A robot vacuum drives over its dock's foot plate and charges through two contacts, of which this is one. Datum: the dock tower's middle line; distances run forward, toward the robot, heights above the floor, in mm.

- Robot's pad: plated, centred at 92, face 11.6 high. It rises by up to 1.4 when a full bin tips the robot; at least 0.4 N must remain.
- Foot plate: top at 7, underside at 5.0, or 5.6 from 47 to 92. Window 7.2 wide, from 83 to 98.5.
- Under the plate: a 1.94 peg at 6, and a 2.2 screw at 13 with a clamping boss 7.8 across.
- Bottom of the room: 2.5 high from 20 to 92, 3.0 elsewhere.
- A lead is soldered on at 2.
- 19 V, 0.6 A, several dockings a day for years.
- 60,000 a year.

The force must not fall below 0.4 N while the pad moves 1.4 mm, so the spring should be long and soft. Phosphor bronze strip, 6 x 0.8 mm, free for 75 mm beyond the clamp, has a rate of 3 x 110,000 x 0.256 / 75³ = 0.20 N/mm. Formed so that its free crest stands 4.5 mm above the face of a level robot's pad, it presses with 0.9 N on a level robot and about 0.6 N on a tipped one. A strip set 1 mm short still keeps 0.4 N; the set is to be proved in the tool. The bending stress is about 105 MPa, low for this alloy.

The shape is drawn as the robot holds it down, but with its crest 0.2 mm above the pad's face. A 1 mm joggle drops the arm below the plate, which gives it 1.6 mm to rise. The hump's sides slope at 55° from a rounded crest, so the robot slides over it, and the tip stays well below the robot's floor, which cannot catch it. The window can: a tip 1 mm longer along its slope would end less than 0.3 mm from its front edge, too little for a bent strip, and might jam there. This one leaves 0.8 mm.

Two holes fit peg and screw, but they do not aim the strip: their play lets the hump swing about 2 mm to either side, and the window leaves 0.6 mm. So a nest with a 6.1 mm slot, centred on the window, holds the hump while the screw is tightened, and leaves it over 0.5 mm to each side. The strip is stamped, bent and nickel plated.

CAD program (FreeCAD, mm):

```python
"""Dock contact. y = 0 is the tower's middle line and the robot lies toward -y, so distances forward are negative here; z = 0 is the floor."""

import math
import FreeCAD as App
import Part
from FreeCAD import Vector

WALL = 2
SMALL_CLEAR = 2.5
PIN = 2
TOP = 68
SHELL = 56
BELLY = TOP - SHELL
PAD_X = 30
PAD_Y = 124
PAD_SHEET = 0.4
DOCK_AT = (5, 216)
PLATE_TOP = 7
SOLE_SCREW = (PAD_X, -13)
CONTACT_ROOT, CONTACT_PEG, CONTACT_W, CONTACT_SHEET, CONTACT_BEND, CONTACT_RISE = -2, -6, 6, 0.8, 2.4, 55
JOGGLE_Y, JOGGLE, JOGGLE_LENGTH = -20, 10, 6


def polar(r, angle, at=(0, 0)):
    return at[0] + r * math.cos(math.radians(angle)), at[1] + r * math.sin(math.radians(angle))


PLATE_UNDER = PLATE_TOP - WALL
CONTACT_Y = PAD_Y - DOCK_AT[1]


def contact_line():
    """Corners (y, z) of the contact's middle line, as the robot holds it down, but with the crest 0.2 above the pad's face: tail, joggle, foot of the hump, crest, tip."""
    rise, mid = math.radians(CONTACT_RISE), CONTACT_BEND + CONTACT_SHEET / 2
    root = (JOGGLE_Y, PLATE_UNDER - CONTACT_SHEET / 2)
    arm = polar(JOGGLE_LENGTH, 180 + JOGGLE, root)
    low = arm[1]
    crest = BELLY - PAD_SHEET + 0.2 - CONTACT_SHEET / 2 + mid * (1 / math.cos(rise) - 1)
    run = (crest - low) / math.tan(rise)
    return [(CONTACT_ROOT, root[1]), root, arm, (CONTACT_Y + run, low), (CONTACT_Y, crest), (CONTACT_Y - 0.77 * run, crest - 0.77 * (crest - low))]  # the tip ends 0.8 short of the window's front edge


def sheet_side(points, radius, offset):
    """Edges of one side of the sheet, offset from its middle line, which bends with the given radius; also the side's two ends."""
    across = Vector(1, 0, 0)
    ways = [(q - p).normalize() for p, q in zip(points, points[1:])]
    begin = start = points[0] + across.cross(ways[0]) * offset
    edges = []
    for p, a, b in zip(points[1:-1], ways, ways[1:]):
        bend = math.copysign(radius, a.cross(b).x)
        setback = radius * math.tan(a.getAngle(b) / 2)
        centre = p - a * setback + across.cross(a) * bend
        first = p - a * setback + across.cross(a) * offset
        middle = centre + (p - centre).normalize() * abs(bend - offset)
        last = p + b * setback + across.cross(b) * offset
        edges.append(Part.LineSegment(start, first).toShape())
        edges.append(Part.Arc(first, middle, last).toShape())
        start = last
    end = points[-1] + across.cross(ways[-1]) * offset
    edges.append(Part.LineSegment(start, end).toShape())
    return edges, begin, end


line = [Vector(-CONTACT_W / 2, y, z) for y, z in contact_line()]
mid_radius = CONTACT_BEND + CONTACT_SHEET / 2
left, left_begin, left_end = sheet_side(line, mid_radius, CONTACT_SHEET / 2)
right, right_begin, right_end = sheet_side(line, mid_radius, -CONTACT_SHEET / 2)
tip = Part.LineSegment(left_end, right_end).toShape()
tail = Part.LineSegment(right_begin, left_begin).toShape()
profile = Part.Wire(left + [tip] + right[::-1] + [tail])
contact = Part.Face(profile).extrude(Vector(CONTACT_W, 0, 0))

# peg and screw do not aim the strip: a nest holds its hump central while the screw is tightened
contact = contact.cut(Part.makeCylinder(PIN / 2, PLATE_TOP, Vector(0, CONTACT_PEG, 0)))
contact = contact.cut(Part.makeCylinder(SMALL_CLEAR / 2, PLATE_TOP, Vector(0, SOLE_SCREW[1], 0)))

result = contact
Part.show(result)
```
